This crossbar takes the push that raises a tilting mast. It lies across the backs of the mast's two steel rails, which are 40 mm wide with their middles 300 mm apart. Gusset plates run down the rails' outer sides and should reach the bar's ends.

A 20 kN actuator pushes on a pin held by two lugs, 17 mm either side of the machine's middle. The pin lies 113 mm behind the rails' back faces and 50 mm below the bar's middle, measured along the mast. The push runs mostly up the mast, 10 to 18 degrees toward its front, so it twists the bar as well as bending it.

The lift's actuator passes in the middle, 5 mm in front of the plane of the rails' back faces. A cable clip with an M4 screw sits on the bar's front, 65 mm right of the middle. Outdoor use, 60 a year.

Each rail takes 10 kN, 133 mm from the nearer lug, which bends the bar with 1,330 N m. Because the pin stands off to one side, the push also twists it: about 20 kN × 83 mm, shared by both ends, or 830 N m each.

An open section would be poor at twisting, so I take a closed tube, 40 mm deep and 50 mm high with a 5 mm wall. Bending gives 1,330,000 / 9,400 = 141 MPa, the forward part of the push up to 50 MPa more, and twisting about 54 MPa of shear. Together that would come too close to the yield of S235, so the tube is S355.

It is sawn to 340 mm, flush with the rails' outer sides, so that the gussets lie flat over rail and bar end. The front face lies on the rails' backs and stays clear of the lift's actuator. One hole in that face is tapped M4 for the clip; the 5 mm wall holds the thread without a nut.

The model, in CadQuery:

```python
"""Tilt bar. Drawn along z from its middle, with x toward the mast's front and y up the mast; seen from the front, right is toward -z."""

import cadquery as cq

RAIL = (50, 40, 2.5)
RAIL_Y = 150
RAIL_OUT = RAIL_Y + RAIL[1] / 2
TILT_BAR = (40, 50, 5)
MAST_CLIP_Y = 65


def corner_radius(size):
    return 2 * size[2] if size[2] < 4 else 1.5 * size[2]


def box_tube(size, start, end):
    """A length of rectangular tube along z."""
    outside = (
        cq.Workplane("XY", origin=(0, 0, start))
        .rect(*size[:2])
        .extrude(end - start)
        .edges("|Z")
        .fillet(corner_radius(size))
    )
    inside = (
        cq.Workplane("XY", origin=(0, 0, start))
        .rect(size[0] - 2 * size[2], size[1] - 2 * size[2])
        .extrude(end - start)
        .edges("|Z")
        .fillet(corner_radius(size) - size[2])
    )
    return outside.cut(inside)


bar = box_tube(TILT_BAR, -RAIL_OUT, RAIL_OUT)
clip_hole = (
    cq.Workplane("YZ", origin=(TILT_BAR[0] / 2, 0, -MAST_CLIP_Y))
    .circle(4 / 2)
    .extrude(-TILT_BAR[2])
)

result = bar.cut(clip_hole)
```
